Shoulder and elbow of a 10 kg robot arm are joined by a straight hollow member, 1,500 a year, that must be light, stiff and open inside for wires. At each end it takes a bonded aluminium plug, 103.48 mm across and 25 mm long, whose 109 mm shoulder it meets flush; the two shoulders stand 426.5 mm apart, and a 4 mm cross pin, 12.5 mm from each shoulder and on the same side, secures the bond. The worst load is 500 N m of bending, when the shoulder's brake slips.

A round section suits bending from any side. Extruded 6063-T6 tube of 109 mm with a 3 mm wall gives it without a mould, and weighs about 1.15 kg.

As extruded, the inside is not round enough for a thin glue line. I bore each end to 103.6 mm over 26 mm, which leaves 0.06 mm for adhesive all round and 1 mm of depth beyond the plug.

The wall there is 2.7 mm, the weakest section: 500,000 / 23,400 mm³ = 21 MPa. Even tripled at the edge of a pin hole that is 64 MPa, well below the alloy's yield of about 170 MPa. Stiffness, not strength, asks for the large diameter.

The tube is sawn, faced to 426.5 mm, bored and anodised. The two pin holes come last: each is drilled and reamed through tube and plug together, with the plug clamped in dry, since holes made apart would not line up for a pressed pin. Tube and plugs then stay together as a set until they are glued.

The model, in FreeCAD:

```python
"""Upper arm tube."""

import math
import FreeCAD as App
import Part
from FreeCAD import Vector

UPPER_LENGTH = 612
LEAD_IN = 0.5
PRESSED = 0.02


class Size:
    """One size of joint."""

    def __init__(self, r, port, web, bolt):
        self.r = r
        self.port = port  # joint axis to the port's face
        self.band = web + bolt * 0.75 + 2.5  # width of the rubber band on a tube's end


LARGE = Size(r=75, port=83, web=4.5, bolt=6)
MIDDLE = Size(r=58, port=68, web=3.5, bolt=4)


class Tube:
    def __init__(self, r, wall, span, ends):
        self.r = r
        self.wall = wall
        self.span = span  # between the two ports
        self.ends = ends  # the joint sizes that it meets
        self.seat_r = r - wall + 0.3  # bored for the bonded ends


UPPER = Tube(54.5, 3, UPPER_LENGTH - LARGE.port - MIDDLE.port, (LARGE, MIDDLE))
SPIGOT_LENGTH = 25
CROSS_PIN = 4


def section(profile):
    """A half section, from (radius, z) corners."""
    points = [Vector(r, 0, z) for r, z in profile]
    return Part.Face(Part.makePolygon(points + points[:1]))


def flare_blend(t, s):
    """The corner between an end's cone and its neck, and the radius that blends them."""
    radius = (s.r - t.r) / 4
    return (t.r, s.band + 1.5 + round(radius)), radius


def flare(t, s):
    """From a port's face to where the tube begins."""
    (_, z), radius = flare_blend(t, s)
    return z + math.ceil(0.75 * radius)


def tube_length(t):
    return t.span - sum(flare(t, s) for s in t.ends)


def cross_pin_hole(t, z):
    """On this tube both pins are on the -x side."""
    return Part.makeCylinder((CROSS_PIN - PRESSED) / 2, 10, Vector(-t.r, 0, z), Vector(1, 0, 0))


def tube_seats(t):
    near = [(t.seat_r + LEAD_IN, 0), (t.seat_r, LEAD_IN), (t.seat_r, SPIGOT_LENGTH + 1), (t.r - t.wall, SPIGOT_LENGTH + 1)]
    return near, [(r, tube_length(t) - z) for r, z in near]


t = UPPER

length, (near, far) = tube_length(t), tube_seats(t)
part = section([(t.r, 0), *near, *far[::-1], (t.r, length)]).revolve(Vector(0, 0, 0), Vector(0, 0, 1), 360)
part = part.cut([cross_pin_hole(t, z) for z in (SPIGOT_LENGTH / 2, length - SPIGOT_LENGTH / 2)])

result = part
Part.show(result)
```
